The hub joins a reducer's thin steel cup to its output shaft and is also the inner ring of the output bearing. Datum: its cup-side face. Angles are seen from the output.

Cup side: a boss, 10.01 mm round, must sit without play, its end at 1.8 mm. Four M2 screws on a 5.8 mm circle, at 0° and every 90°, reach 2.64 mm beyond that. Two 1.5 mm pins on a 7 mm circle, at 45° and 225°, reach 2 mm.

Bearing: eighteen 2.5 mm balls on a 20.5 mm circle at 2.0 mm, touching at 35°. Their cage has a 19.7 mm bore and reaches 4.0 mm.

Output side, at 8.7 mm: the shaft's 8.98 mm spigot, 1.5 mm long. On a 15.5 mm circle come four M3 screws at 45° and every 90°, 3.7 mm deep, and two 2 mm dowels at 0° and 180°, 3.8 mm deep. A 20 mm seal lip runs at 6.5 mm.

It carries 3.3 N m, 630 N along the axis, and 200 N across it at 19.5 mm, which tilts the bearing with 3.5 N m. No grease may pass. 1,500 a year.

Balls run directly on this piece, so it is bearing steel, 100Cr6, turned from bar. Only the rim is hardened, which keeps the threads tough. Raceway and socket are ground together, so the cup runs true to the bearing.

The raceway is a pointed arch of 1.32 mm radius, for contact at 35°. The land beside it is 19.3 mm, which clears the cage's bore by 0.2 mm. A 45° step then widens to the 20 mm seal land, and the cage can rest on that step while the balls go in.

The socket and the 9 mm centring bore are each 1.8 mm deep, with 5.1 mm of solid steel between their floors. All holes are blind and end inside the hub, so grease has no way through.

The M3 threads are the tight spot. They leave about 0.45 mm of wall at the step, and their drill holes end 0.6 mm from the raceway, so the hardening must stay shallow.

CAD program (CadQuery, mm):

```python
"""Output hub."""

import math
import cadquery as cq

edge = 0.2  # chamfer on the M3 thread starts
lead_in = 0.3  # chamfer on the hub's ends, socket, centring bore and dowel holes
M2, M3 = 2, 3
M2_pitch, M3_pitch = 0.4, 0.5
ball_circle = 20.5
ball_d = 2.5
groove_r, contact_angle = 1.32, 35  # pointed arch
hub_d, hub_h = 20, 8.7
hub_land_d, hub_land_h, hub_ball_z = 19.3, 4.0, 2.0
centring_d, centring_depth, centring_r = 9, 1.8, 0.5  # H7
socket_depth, socket_r = 1.8, 0.5  # takes the cup's boss, and is ground together with the raceway
disc_tap_depth, disc_drill_depth, dowel_depth = 4.5, 5.3, 4.6
boss_tap_depth, boss_drill_depth, pin_depth = 3.3, 4.0, 2.0  # from the socket's floor
disc_circle, disc_screw_count, disc_screw_start = 15.5, 4, 45
dowel_d = 2
boss_d = 10
boss_circle = 5.8
boss_screw_count = 4
pin_circle = 7
pin_d = 1.5
pin_start = 45


def polar(r, degrees):
    return r * math.cos(math.radians(degrees)), r * math.sin(math.radians(degrees))


def section(*corners):
    """A turned piece, from the corners (diameter, z) of its half section."""
    points = [(d / 2, z) for d, z in corners]
    return cq.Workplane("XZ").polyline(points).close().revolve(360, (0, 0), (0, 1))


def circle_at(part, d, z):
    """The round edge of that diameter at that height."""
    return part.edges("%CIRCLE").filter(lambda e: abs(e.radius() - d / 2) < 1e-6 and abs(e.Center().z - z) < 1e-6)


def drilled(d, depth, core=None, chamfer=0):
    """A blind hole down from z = 0 with a 140 degree drill point; a thread is drawn at its major diameter."""
    core_d, core_depth = core or (d, depth)
    mouth = [(d + 2 * chamfer, 0), (d, -chamfer)] if chamfer else [(d, 0)]
    step = [(d, -depth), (core_d, -depth)] if core else []
    point = core_d / 2 * math.tan(math.radians(20))
    return section((0, 0), *mouth, *step, (core_d, -core_depth), (0, -core_depth - point))


def arch(land_d):
    """Points (radius, z above the ball's middle) on one flank of the raceway, from its apex to its land."""
    dr, dz = polar(groove_r - ball_d / 2, contact_angle)
    centre = ball_circle / 2 + dr
    start, end = math.asin(dz / groove_r), math.acos((centre - land_d / 2) / groove_r)
    turns = [start, (start + end) / 2, end]
    return [(centre - groove_r * math.cos(t), groove_r * math.sin(t) - dz) for t in turns]


part = section(
    (0, socket_depth), (boss_d, socket_depth), (boss_d, 0),
    (hub_land_d, 0), (hub_land_d, hub_land_h), (hub_d, hub_land_h + (hub_d - hub_land_d) / 2), (hub_d, hub_h),
    (centring_d, hub_h), (centring_d, hub_h - centring_depth), (0, hub_h - centring_depth))
part = part.faces("<Z or >Z").edges().chamfer(lead_in)
part = circle_at(part, centring_d, hub_h - centring_depth).fillet(centring_r)
part = circle_at(part, boss_d, socket_depth).fillet(socket_r)

upper = [(r, hub_ball_z + z) for r, z in arch(hub_land_d)]
lower = [(r, hub_ball_z - z) for r, z in arch(hub_land_d)]
raceway = (
    cq.Workplane("XZ")
    .moveTo(*upper[0])
    .threePointArc(upper[1], upper[2])
    .lineTo(*lower[2])
    .threePointArc(lower[1], lower[0])
    .close()
    .revolve(360, (0, 0), (0, 1))
)

top = cq.Workplane("XY", origin=(0, 0, hub_h))
disc_screws = top.polarArray(disc_circle / 2, disc_screw_start, 360, disc_screw_count).eachpoint(
    drilled(M3, disc_tap_depth, (M3 - M3_pitch, disc_drill_depth), edge), True)
dowels = top.polarArray(disc_circle / 2, 0, 360, 2).eachpoint(
    drilled(dowel_d, dowel_depth, chamfer=lead_in), True)

socket = cq.Workplane(cq.Plane((0, 0, socket_depth), (1, 0, 0), (0, 0, -1)))
boss_screws = socket.polarArray(boss_circle / 2, 0, 360, boss_screw_count).eachpoint(
    drilled(M2, boss_tap_depth, (M2 - M2_pitch, boss_drill_depth)), True)
pins = socket.polarArray(pin_circle / 2, -pin_start, 360, 2).eachpoint(
    drilled(pin_d, pin_depth), True)

result = part.cut(raceway).cut(disc_screws).cut(dowels).cut(boss_screws).cut(pins)
```
